- Two of these, back to back, hold a motor's ring of laminations on its central hub.
- z = 0 is the plane where their bottoms meet, the middle of the stack.
- Stack: bore 60 mm within 0.045 either way, reaching z = 15 on each side. Its keyway is a round groove of 6.1 mm, centred at radius 28.2.
- Central hub: 34 mm across; it passes through both bottoms.
- Inside one cup, a turning bearing boss of radius 20.3 comes down to z = 9. Inside the other, wires leave the shaft.
- Peak torque is 18 N m, shared by the two.
- Needed: 40,000 a year.

A boss and wires need the inside of the stack, so the carrier must be a thin shell. At 40,000 a year a drawn cup of 1.5 mm DC01 suits: the die sizes its wall, and no turning follows.

The wall is 60.1 mm across, 0.1 tight in the stack. With both parts inside 0.045 mm, between 0.01 and 0.19 mm of grip remains. The bottom corner has a 3 mm inside radius for drawing, and also leads the cup into the bore. From z = 4.5 to the rim, 10.5 mm of straight wall grips the steel.

Friction alone would be uncertain at the loose end of the fit. A bead of 6 mm, drawn into the wall, therefore runs in the keyway; each takes about 300 N at the peak. The centre hole is 34.1 mm, to slide over the hub for welding. Six 5 mm holes surround it.

CAD program (build123d, mm):

```python
"""Carrier cup. Pressed into the stack until its rim is flush."""

from build123d import *

STATOR_BORE_R = 30
LAMINATIONS, LAMINATION_T = 60, 0.5
CUP_T, CUP_BEND_R, CUP_PRESS = 1.5, 3, 0.1
CUP_KEY_D = 6
CUP_KEY_R = 28.2
CUP_KEY_Z = 8
CUP_HOLES, CUP_HOLE_D, CUP_HOLE_R, CUP_HOLE_PLAY = 6, 5, 22.5, 0.05
CARRIER_HUB_D = 34
STACK_Z = LAMINATIONS * LAMINATION_T / 2
CUP_R = STATOR_BORE_R + CUP_PRESS / 2
UP = (Align.CENTER, Align.CENTER, Align.MIN)


def section(corners):
    """A half section in the XZ plane through (r, z) corners; a third number rounds that corner."""
    with BuildSketch(Plane.XZ) as sketch:
        Polygon(*[c[:2] for c in corners], align=None)
        for r, z, radius in (c for c in corners if len(c) == 3):
            fillet(sketch.vertices().sort_by_distance((r, z, 0))[0], radius)
    return sketch.sketch


def cup_form(inset, top):
    """The cup as a solid with its key bead, inset from the outside and drawn up to top."""
    outer, bead = CUP_R - inset, CUP_KEY_D / 2 - inset
    with BuildPart() as form:
        revolve(section([(0, inset), (outer, inset, CUP_BEND_R + CUP_T - inset), (outer, top), (0, top)]), Axis.Z)
        with Locations(Location((0, CUP_KEY_R, CUP_KEY_Z), (0, 0, -90))):
            Sphere(bead)
            Cylinder(bead, top - CUP_KEY_Z, align=UP)
    return form.part


outside, inside = cup_form(0, STACK_Z), cup_form(CUP_T, STACK_Z)
with BuildPart() as cup:
    add(outside)
    add(inside, mode=Mode.SUBTRACT)
    with BuildSketch():
        Circle(CARRIER_HUB_D / 2 + CUP_HOLE_PLAY)
        with PolarLocations(CUP_HOLE_R, CUP_HOLES):
            Circle(CUP_HOLE_D / 2)
    extrude(amount=CUP_T, mode=Mode.SUBTRACT)

result = cup.part
```
